A camera drone stands on two identical leg frames, one in front and one behind, joined by skid rods. You have the leg frame: 1,600 a year. Heights are from the ground, widths from the centreline.

At the top it bolts against an upright bracket face, 32 mm wide and 159 to 171 high, by two M3 screws at ±6.5, height 164.5. A 10 mm wide arm crosses above it with its underside at 173. At the bottom it holds two 3 mm rods, running fore and aft, at ±100.3 and height 4.

The camera looks through the front frame. Its lens is 42 mm behind the frame, at height 86 and 4 off centre; keep 45 degrees clear all round its axis. Worst landing: 120 N upward on a single foot. Customers land badly, on wet grass too, and the legs must not stay bent.

A leg that must not stay bent should be springy, so I choose glass-epoxy sheet, 4 mm thick, over aluminium. Both legs and the crown are routed as one piece, with no joint at the root of a leg, and the cut edges are varnished against wet.

The legs are 6.5 mm wide and follow three arcs that blend from the crown into nearly upright feet. At the root the foot's load has a 31 mm lever: 120 x 31 / 28.2 mm3 = 132 MPa, against some 350 for the sheet. A 12 mm inside radius eases that corner.

The crown is split by two windows into strips 4.7 mm wide, which saves mass while keeping depth. Between them a solid panel, 36 mm wide, takes the bracket and screws. Its top is cut flat at 173 to bear under the arm. Each foot is an 8 mm disc with a 3.1 mm eye, leaving room for glue round the rod. Nothing crosses between the legs, so the lens looks out freely.

CAD program (build123d, mm):

```python
"""Leg arch. Both legs and the doubled crown in one routed piece; y is the height."""

import math
from build123d import *

M3_CLEAR = 3.2
CORNER = 1.3  # least inside radius of routed pieces
ARM = 10
ARM_Z = 178
ARM_UNDER = ARM_Z - ARM / 2
ARCH_T = 4
ARCH_TOP = 175
LEG_W = 6.5
LEG_ARCS = ((87, 57), (160, 80), (480, None))
CHORD_W, CHORD_R, CHORD_UNDER, ARCH_PANEL = 4.7, 122, 154.5, 18
FOOT_R, EYE_D = 4, 3.1
ARCH_BOLT_X, ARCH_BOLT_Z = 6.5, 164.5


def polar(radius, degrees):
    return radius * math.cos(math.radians(degrees)), radius * math.sin(math.radians(degrees))


def leg_arcs():
    """(centre, outer radius, first angle, last angle) of the right leg's arcs, with angles from the x axis."""
    arcs, centre, start = [], Vector(0, ARCH_TOP - LEG_ARCS[0][0]), 90
    for radius, lean in LEG_ARCS:
        if arcs:
            centre = centre + Vector(polar(arcs[-1][1] - radius, start))
        end = 90 - lean if lean else math.degrees(math.asin((FOOT_R - centre.Y) / (radius - LEG_W / 2)))
        arcs.append((centre, radius, start, end))
        start = end
    return arcs


FOOT_X = (leg_arcs()[-1][0] + Vector(polar(LEG_ARCS[-1][0] - LEG_W / 2, leg_arcs()[-1][3]))).X


def under_legs(inset):
    """All that lies between the legs' edges, moved in by inset."""
    with BuildSketch() as area:
        with BuildLine():
            for k, (centre, radius, start, end) in enumerate(leg_arcs()):
                last = CenterArc(centre, radius - inset, start if k else 180 - end, end - start if k else 2 * end - 180)
                if k:
                    mirror(last, Plane.YZ)
            foot = last @ 1
            Polyline(foot, (0, 0), (-foot.X, foot.Y)) if inset == 0 else Polyline(foot, (foot.X, -FOOT_R), (-foot.X, -FOOT_R), (-foot.X, foot.Y))
        make_face()
    return area.sketch


chord = (0, CHORD_UNDER - CHORD_R)
with BuildSketch() as opening:
    add(under_legs(LEG_W))
    with Locations(chord):
        Circle(CHORD_R, mode=Mode.INTERSECT)
    fillet(opening.vertices().group_by(Axis.Y)[-1], 12)
with BuildSketch() as windows:
    with Locations(leg_arcs()[0][0]):
        Circle(LEG_ARCS[0][0] - CHORD_W)
    with Locations(chord):
        Circle(CHORD_R + CHORD_W, mode=Mode.SUBTRACT)
    Rectangle(2 * ARCH_PANEL, 3 * ARCH_TOP, mode=Mode.SUBTRACT)
    fillet(windows.vertices(), CORNER)
with BuildPart() as arch:
    with BuildSketch():
        add(under_legs(0))
        add(opening.sketch, mode=Mode.SUBTRACT)
        add(windows.sketch, mode=Mode.SUBTRACT)
        with Locations((0, ARM_UNDER)):
            Rectangle(3 * ARCH_PANEL, ARM, align=(Align.CENTER, Align.MIN), mode=Mode.SUBTRACT)
        with Locations((-FOOT_X, FOOT_R), (FOOT_X, FOOT_R)):
            Circle(FOOT_R)
    extrude(amount=ARCH_T)
    with Locations((-FOOT_X, FOOT_R), (FOOT_X, FOOT_R)):
        Hole(EYE_D / 2)
    with Locations((-ARCH_BOLT_X, ARCH_BOLT_Z), (ARCH_BOLT_X, ARCH_BOLT_Z)):
        Hole(M3_CLEAR / 2)

result = arch.part
```
